- The strut of a hand-worked toggle clamp, between the lever's pin and the base's pin.
- Both pins are 4 mm, hardened, and 18.3 mm apart, centre to centre.
- Each turns in a wrapped bush, 5.5 mm outside and 4 long, pressed into this part.
- At both ends it works in a fork 5 mm wide.
- A neighbouring bar passes 5.0 mm from the lever pin's centre when the clamp is shut.
- Load: 1,450 N in compression at worst, 970 N each time the clamp is shut.
- Drips and scale.
- Two per machine, 30 a year.

A short strut in pure compression can be a flat plate with round ends. At 4 mm thick it matches the bushes' length and has 0.5 mm on each side in the forks, which absorbs sideways tolerances.

The neighbouring bar sets the width. Ends of 4.5 mm radius pass it with 0.5 to spare and leave 1.75 mm of wall round each bush. Between the eyes, 1,450 / (9 × 4) is 40 MPa, far below the 355 of S355. Over so short a length it can't buckle.

The outline is cut by laser. The two 5.5 mm holes are drilled and reamed in a jig afterwards, since a pressed bush needs a truer bore than the laser leaves, and the spacing decides how far the toggle goes past centre. Zinc plating keeps off rust, with the reamed holes plugged.

The model, in OpenSCAD:

```openscad
// Link.

$fn = 96;

eps = 0.01;
LEAD_IN = 0.3;
BAR_T = 4;
PIN_D = 4;
WRAPPED_BUSH_BORE = PIN_D;
WRAPPED_BUSH_WALL = 0.75;
WRAPPED_BUSH_OD = WRAPPED_BUSH_BORE + 2 * WRAPPED_BUSH_WALL;
PIN_BASE = [23, -3];
PIN_KNEE = [9.6, 9.5];  // the lever's pin with the clamp shut: 0.6 past dead centre, so the load keeps it shut
LINK_L = norm(PIN_KNEE - PIN_BASE);
LINK_W = 9;

// A reamed through hole, down from the origin, with a lead-in at its top.
module reamed_hole(d, depth) {
    translate([0, 0, -depth - eps])
        cylinder(d = d, h = depth + 2 * eps);
    translate([0, 0, -LEAD_IN])
        cylinder(r1 = d / 2, r2 = d / 2 + LEAD_IN + eps, h = LEAD_IN + eps);
}

module outline() {
    hull()
        for (x = [0, LINK_L])
            translate([x, 0])
                circle(d = LINK_W);
}

difference() {
    linear_extrude(BAR_T, center = true)
        outline();
    for (x = [0, LINK_L])
        translate([x, 0, BAR_T / 2])
            reamed_hole(WRAPPED_BUSH_OD, BAR_T);
}
```
